A servo motor's stator needs a housing that holds it against 7.1 N m, carries about 70 W of heat outward and joins two 80 mm square end shields 95 mm apart. Measured from the front end, the stator's iron is 75 mm in diameter and lies from 18 to 77.5 mm; behind it follows a sleeved board 73.1 mm across, and the stator goes in from the front. The shields enter with spigots 6 mm long, 75.17 mm across in front and 73.97 mm at the rear, each with a 1.5 mm O-ring centred 2 mm from the joint. Four M4 screws run the whole length at (35.6, 21.6) mm from the axis and its quarter turns, and M6 screw heads need room at (31.8, 31.8) mm in each corner. The housing warms by some 70 K in dust and water jets; 20,000 are made a year.

The section is the same from end to end, so I extrude it in 6063, saw it and bore all seats in one chucking. Black anodising leaves the seats and end faces bare.

The front bore of 75.2 mm lets the iron pass. Its seat is 74.9 mm, 0.1 mm tight. At 180 °C the bore grows by 0.28 mm and the stator drops in, against a shoulder that still catches it by about 0.16 mm a side. In service a 70 K rise takes 0.06 mm off the grip, so two grooves between three lands keep a 0.1 mm layer of epoxy.

The corners are relieved by 14 mm for the mounting screws. Eight 4.5 mm ports are extruded although four are used: the blank then has no hand and can be bored from either end. The wall is 2.4 mm at the thinnest flat and 1.8 mm between port and front bore. Each flat also has four shallow grooves; the outer two run over the ports and leave 1.35 mm there, the thinnest wall of the section.

CAD program (CadQuery, mm):

```python
"""Housing tube."""

import cadquery as cq

BODY, FLAT, RELIEF_R, EDGE_R = 80, 52, 7, 0.8
FLANGE_T = 10
TUBE_L = 95
TIE_AT = (35.6, 21.6)
LEAD_IN = 0.5
GROOVES = ((16, 3, 1.5), (21.5, 3, 0.8))  # middle, width, depth
RAW_BORE, FRONT_BORE, REAR_BORE, MOUTH_LEAD = 73, 75.2, 74, 1
PORT_D = 4.5  # for the tie screws, ISO 273 medium
STATOR_D, SHRINK = 75, 0.1  # the tube is shrunk on at 180 C, and bonded as well, since it outgrows the stack when hot
STATOR_BORE, STATOR_LEAD, STATOR_STOP = STATOR_D - SHRINK, 2, 0.25
GLUE_GAP, GLUE_RAMP, SEAT_BANDS = 0.1, 0.7, 5  # the stator's seat has three lands, and between them two grooves for the epoxy
SHEET, SHEETS, STACK_Z = 0.35, 170, 28
STACK_L = SHEET * SHEETS
BAND_L = STACK_L / SEAT_BANDS
BAND_ZS = [STACK_Z - FLANGE_T + k * BAND_L for k in range(SEAT_BANDS)]


def pinwheel(x, y):
    return [(x, y), (-y, x), (-x, -y), (y, -x)]


TIES = pinwheel(*TIE_AT)
SPARE_PORTS = pinwheel(*TIE_AT[::-1])


def turned(points):
    """A closed (radius, z) outline, revolved about the tube's axis."""
    return cq.Workplane("XZ").polyline(points).close().revolve(360, (0, 0), (0, 1))


def relieved_square(width, flat, relief_r, length):
    """The body: a square whose corners are relieved for the mounting bolts."""

    def is_outer(edge):
        center = edge.Center()
        return max(abs(center.x), abs(center.y)) > width / 2 - 0.01

    return (
        cq.Workplane("XY")
        .rect(width, flat)
        .extrude(length)
        .union(cq.Workplane("XY").rect(flat, width).extrude(length))
        .edges("|Z")
        .filter(lambda e: not is_outer(e))
        .fillet(relief_r)
        .edges("|Z")
        .filter(is_outer)
        .fillet(EDGE_R)
    )


def tube_blank():
    blank = relieved_square(BODY, FLAT, RELIEF_R, TUBE_L)
    for middle, width, depth in GROOVES:
        pair = (
            cq.Workplane("XY")
            .pushPoints([(side * middle, BODY / 2) for side in (-1, 1)])
            .rect(width, 2 * depth)
            .extrude(TUBE_L)
            .edges("|Z")
            .fillet(0.5)
        )
        for a in range(0, 360, 90):
            blank = blank.cut(pair.rotate((0, 0, 0), (0, 0, 1), a))
    blank = blank.cut(cq.Workplane("XY").circle(RAW_BORE / 2).extrude(TUBE_L))
    return blank.cut(cq.Workplane("XY").pushPoints(TIES + SPARE_PORTS).circle(PORT_D / 2).extrude(TUBE_L))


def tube_bore():
    """From the front: the flange's seat, which the stator passes freely, the stator's seat and shoulder, the rear shield's seat; each has a lead-in."""
    front_r, r, rear_r = FRONT_BORE / 2, STATOR_BORE / 2, REAR_BORE / 2
    seat = STACK_Z - FLANGE_T
    shoulder = seat + STACK_L
    return [(front_r + LEAD_IN, 0), (front_r, MOUTH_LEAD), (front_r, seat - STATOR_LEAD), (r, seat - LEAD_IN), (r, shoulder), (r - STATOR_STOP, shoulder),
            (rear_r, shoulder + MOUTH_LEAD), (rear_r, TUBE_L - MOUTH_LEAD), (rear_r + LEAD_IN, TUBE_L)]


def glue_groove(z):
    """Keeps the bond line round the stack; its ramps let the stack's edge pass."""
    r, root = STATOR_BORE / 2, STATOR_D / 2 + GLUE_GAP
    return [(r, z), (root, z + GLUE_RAMP), (root, z + BAND_L - GLUE_RAMP), (r, z + BAND_L)]


part = tube_blank().cut(turned([(0, 0), *tube_bore(), (0, TUBE_L)]))
for z in BAND_ZS[1::2]:
    part = part.cut(turned([(0, z), *glue_groove(z), (0, z + BAND_L)]))

result = part
```
